- Returns a gripper finger's folding knuckle to straight once a thick part is let go.
- Sits on the knuckle pin, 3.98 mm in diameter, in a notch 10 mm long along the pin.
- Each half of the finger has an open ledge for one end: 3.5 mm behind the pin axis, from 4.5 to 7 mm away from it along the finger.
- The halves stand 2.7° past a straight line at rest and fold the other way by 57.5° from there.
- Torque wanted: at least 0.03 N m at rest, so the finger straightens in any attitude; no more than 0.15 N m fully folded, so light parts can fold it.
- Two fingers per gripper, so 800 a year. Indoors, some oil.

A torsion spring round the pin uses the notch and needs no anchor of its own. It has seven turns of 1 mm wire on a mean diameter of 6 mm, which gives about 1.3 N mm per degree. It is coiled with 35° less wind than legs flat on the ledges would have. The ledges push the coil 0.5 mm over until it bears on the pin, which gives 9° of that back. The 26° left returns the knuckle with 0.034 N m, and at full fold, about 84° in all, it gives 0.11 N m. The wire then sees about 1,300 MPa, which hard-drawn spring wire of this size stands.

Folding winds the coil tighter, so its bore must not grip the pin. It starts at 5 mm and shrinks by about 0.2 mm. The turns have a pitch of 1.1 mm, so the coil is 8.6 mm long and keeps room in the notch as it winds up.

Both ends run out as straight legs, 6.5 mm long, and simply lie on the ledges. The fitter lays the spring in, presses it down and pushes the pin through. It is coiled from wire in one operation. Coiled to its fitted shape it would give no torque at rest, so the program draws it free, with the 35° taken off: its legs stand 37.7° out of line, both sloping back toward the ledges.

The part in build123d (millimetres):

```python
"""Knuckle spring. Torsion spring on the knuckle pin, drawn free, as it is coiled. Fitting and folding wind it tighter."""

import math
from build123d import *

def polar(start, length, angle):
    return start[0] + length * math.cos(math.radians(angle)), start[1] + length * math.sin(math.radians(angle))


def heading(start, end):
    return math.degrees(math.atan2(end[1] - start[1], end[0] - start[0]))


ROOT = (15, 162)
LEAN = 39.5  # of phalanx and guide bars from upright, with the pads 117 mm apart
LOWER_L, GUIDE_L = 50, 80
PAST_CENTRE = 1  # degrees: the knuckle stops 0.9 past dead centre, so that a push on the fingertip locks it
LOWER_ANGLE = 90 - LEAN + PAST_CENTRE
KNUCKLE = polar(ROOT, LOWER_L, LOWER_ANGLE)
TIP_JOINT = polar(ROOT, GUIDE_L, 90 - LEAN)
UPPER_ANGLE = heading(KNUCKLE, TIP_JOINT)
SPRING_WIRE = 1
SPRING_R = 3
SPRING_TURNS = 7
SPRING_PITCH = 1.1
SPRING_LEG = 6.5
SPRING_PRELOAD = 35  # degrees less wind than with both legs flat on the ledges
SPRING_WIND = 360 * SPRING_TURNS + UPPER_ANGLE - LOWER_ANGLE - SPRING_PRELOAD
SPRING_END_Y = SPRING_WIND / 360 * SPRING_PITCH / 2

with BuildPart() as spring:
    with BuildLine() as coil:
        Helix(SPRING_PITCH, 2 * SPRING_END_Y, SPRING_R, (0, 0, -SPRING_END_Y))
    with BuildSketch(Plane((0, -SPRING_R, -SPRING_END_Y), z_dir=(1, 0, 0))):
        Circle(SPRING_WIRE / 2)
    sweep(path=coil.wire().rotate(Axis.Z, -90), is_frenet=True)
    extrude(spring.faces().filter_by(GeomType.PLANE), SPRING_LEG)

result = spring.part
```
